Every robot of a rental fleet has to show its ratings where a fitter can read them, beside the connectors at the rear of its base. The place is a flat, painted, upright cast-iron flank, 55 mm wide and about 190 high, bounded by the base's rear edge and by a fillet. The part carries no load, but it gets wiped down often and must not rust or snag a cloth; 1,500 are needed a year.

Nothing pulls on this part, so it can be thin sheet and be glued. That saves drilling and tapping the casting.

I use 0.5 mm aluminium 5052, which doesn't rust when it is wiped and stands hardly proud of the paint. The blank is 30 by 62 mm, upright. On a 55 mm flank that leaves 25 mm of width to share between the rear edge and the fillet, so the whole back lies on flat metal. The corners are rounded to 2 mm so that they don't catch a cloth. Laser cutting needs no tool of its own, and the outline is all there is to cut. The lettering is still to be laid out.

The part in build123d (millimetres):

```python
"""Rating plate."""

from math import atan2, cos, radians, tan
from typing import NamedTuple
from build123d import *

class Bore(NamedTuple):
    """A round seat, milled from `top` to `floor`."""
    side: str
    centre: tuple
    d: float
    top: float
    floor: float
    lead: float = 0  # lead-in chamfer


class Flat(NamedTuple):
    """All that stands above `floor` inside the outline is milled away."""
    side: str
    corners: list
    top: float
    floor: float


def sign(side):
    return -1 if side[0] == "-" else 1


def rect(u0, u1, v0, v1, r=0):
    return [(u0, v0, r), (u1, v0, r), (u1, v1, r), (u0, v1, r)]


DRILL_POINT = 140
RATING_PLATE = (30, 62, 0.5)
CUT = Mode.SUBTRACT


def spot(axis, w, u=0, v=0):
    """The point at w along the axis and (u, v) across it."""
    return Vector({"X": (w, u, v), "Y": (u, w, v), "Z": (u, v, w)}[axis[-1]])


def face_plane(side, w, u=0, v=0):
    return Plane(spot(side, w, u, v), spot(side, 0, 1, 0), spot(side, sign(side)))


def turns(corners):
    """For each corner of an outline: its point, its radius, the directions in and out, and the angle turned (to the left is plus)."""
    points = [Vector(*p[:2]) for p in corners]
    for k, p in enumerate(points):
        a, b = (p - points[k - 1]).normalized(), (points[(k + 1) % len(points)] - p).normalized()
        yield p, (*corners[k], 0)[2], a, b, atan2(a.cross(b).Z, a.dot(b))


def rounds(corners):
    """Start, middle and end of the arc at each corner, and its radius (minus where it turns right)."""
    for p, r, a, b, angle in turns(corners):
        reach = r * tan(abs(angle) / 2)
        middle = p + (b - a).normalized() * (r / cos(angle / 2) - r) if r else p
        yield p - a * reach, middle, p + b * reach, r if angle > 0 else -r


def sketch(axis, w, corners):
    """A face through corners (u, v, radius), at w along the axis."""
    arcs, edges = [[spot(axis, w, p.X, p.Y) for p in arc[:3]] for arc in rounds(corners)], []
    for k, (start, middle, end) in enumerate(arcs):
        if (start - arcs[k - 1][2]).length > 1e-5:
            edges.append(Edge.make_line(arcs[k - 1][2], start))
        if (end - start).length > 1e-5:
            edges.append(Edge.make_three_point_arc(start, middle, end))
    return Face(Wire(edges))


def prism(axis, corners, a, b, mode=Mode.ADD):
    extrude(sketch(axis, a, corners), abs(b - a), spot(axis, b - a).normalized(), mode=mode)


def drilled(h):
    """Diameter and depth of the drill that goes ahead of a tap or reamer."""
    d = {"drill": h.d, "ream": round(h.d) - 0.2, "tap": h.kind == "tap" and round(h.d - h.pitch + 0.01, 1)}[h.kind]
    return d, h.depth + (0 if h.through or h.kind == "drill" else 1 if h.kind == "ream" else 2 * h.pitch)


def machine(*features):
    """Cuts holes, bores and flats into the piece that is being built."""
    for f in features:
        if isinstance(f, list):
            machine(*f)
        elif isinstance(f, Flat):
            prism(f.side[1], f.corners, f.top, f.floor, CUT)
        else:
            if isinstance(f, Bore):
                r, deep, top, spots = f.d / 2, abs(f.floor - f.top), f.top, [f.centre]
                wall = ([(r + f.lead, 0), (r, f.lead)] if f.lead else [(r, 0)]) + [(r, deep), (0, deep)]
            else:
                r, (core, deep), top, spots = f.d / 2, drilled(f), f.at, f.spots
                wall = [(f.seat[0] / 2, 0), (f.seat[0] / 2, f.seat[1]), (r, f.seat[1])] if f.seat else [(f.sink / 2, 0), (r, f.sink / 2 - r)] if f.sink else [(r, 0)]
                wall += [(r, f.depth)] + [(core / 2, f.depth), (core / 2, deep)] * (deep > f.depth)
                wall += [(0, deep + (0 if f.through else core / 2 / tan(radians(DRILL_POINT / 2))))]
            cutter = Solid.revolve(sketch("Y", 0, [(0, 0)] + [(x, -z) for x, z in wall]), 360, Axis.Z)
            with Locations(*[face_plane(f.side, top, *p) for p in spots]):
                add(cutter, mode=CUT)


def plate_piece(axis, corners, a, b, *features):
    with BuildPart() as piece:
        prism(axis, corners, a, b)
        machine(*features)
    return piece.part


wide, high, thick = RATING_PLATE

result = plate_piece("Z", rect(-wide / 2, wide / 2, -high / 2, high / 2, 2), 0, thick)
```
